Shut the 11 kV busbars and load switch off from the fuses below them and from the service aisle to their left. This part is earthed. Keep 120 mm of air to live metal.

Sideways sizes count from the switch's axis, heights from the underside of an insulating deck, 228 mm below that axis.

- Front and rear sheets: 807 mm apart. Right wall at 300, left divider at 878.
- Deck: 764 mm front to rear, from 200 left to 260 right, 3.6 kg. Its four 4.8 mm tapping screws sit 340 mm before and behind the middle, at 182.5 left and 242.5 right.
- Aisle: its openings reach 358 high and come to 390 left.
- Live metal: blades sweep 160 mm about the axis, contacts reach 46 left at 20 high, busbars pass at 585.

Arc gas should escape at about 1 kPa, still to be tested. 150 a year.

One 2 mm DC01 sheet with two bends does the whole job, so there is no joint between its three faces. It is laser-cut, folded, and powder coated after it is welded into the panel.

The upper shelf covers the aisle. Its top lies at 409 mm, which leaves 176 mm to the busbars, and its underside clears the aisle's openings by 49 mm. The upright stands 330 mm left of the axis, between the aisle's opening and the blades, with about 169 mm to their sweep.

The lower shelf has an opening of 776 × 390 mm under the deck. That leaves a 35 mm lap on the left and right, with 3.8 mm pilot holes for the deck's screws. The lap can hardly be wider: from the opening's left edge to the nearest contact is √(119² + 20²) = 121 mm. The deck ends 6 mm short of the opening at front and rear.

How the sheet stands arc pressure is to be tested.

The part in OpenSCAD (millimetres):

```openscad
// Busbar screen.
// With the deck it shuts busbars and load switch off from the fuses and their aisle.

$fn = 96;
eps = 0.01;

BOTH = [-1, 1];
PILOT = 3.8;
SHEET = 2;
MV_BACK = 523;
MV_FRONT = 1330;
SWITCH_BAY = [-870, 300];
CABLE_BAY = [-1417, -870];
MV_X = (MV_BACK + MV_FRONT) / 2;
DIVIDER_Y = CABLE_BAY[1] - 10;
SCREEN_Y = -330;
SCREEN_TOP = 1780;
DECK_Z = 1372;
DECK_W = 764;
DECK_Y = [-200, 260];
DECK_LAP = 35;
DECK_SCREWS = [for (s = BOTH, i = [0, 1]) [s * 340, DECK_Y[i] - BOTH[i] * DECK_LAP / 2]];

m = -SHEET / 2;
top = SCREEN_TOP - DECK_Z;

function arc(c, r, from, to, steps = $fn / 4) =
    [for (i = [0 : steps]) let (a = from + (to - from) * i / steps) c + r * [cos(a), sin(a)]];

// Section of the bent sheet; the inside radius is one thickness.
module folded() {
    inside = SHEET;
    outside = inside + SHEET;
    mid = inside + SHEET / 2;
    upper = [SCREEN_Y - mid, top - mid];
    lower = [SCREEN_Y + mid, m + mid];
    polygon(concat(
        [[DIVIDER_Y + SHEET, top + SHEET / 2]],
        arc(upper, outside, 90, 0),
        arc(lower, inside, 180, 270),
        [[SWITCH_BAY[1], m + SHEET / 2], [SWITCH_BAY[1], m - SHEET / 2]],
        arc(lower, outside, 270, 180),
        arc(upper, inside, 0, 90),
        [[DIVIDER_Y + SHEET, top - SHEET / 2]]
    ));
}

module busbar_screen() {
    difference() {
        rotate([90, 0, 90])
            linear_extrude(height = 2 * (MV_FRONT - MV_X), center = true)
                folded();

        translate([-(DECK_W + 12) / 2, DECK_Y[0] + DECK_LAP, -3 * SHEET / 2])
            cube([DECK_W + 12, DECK_Y[1] - DECK_Y[0] - 2 * DECK_LAP, 3 * SHEET]);

        for (p = DECK_SCREWS)
            translate([p[0], p[1], -SHEET - eps])
                cylinder(d = PILOT, h = SHEET + 2 * eps);
    }
}

busbar_screen();
```
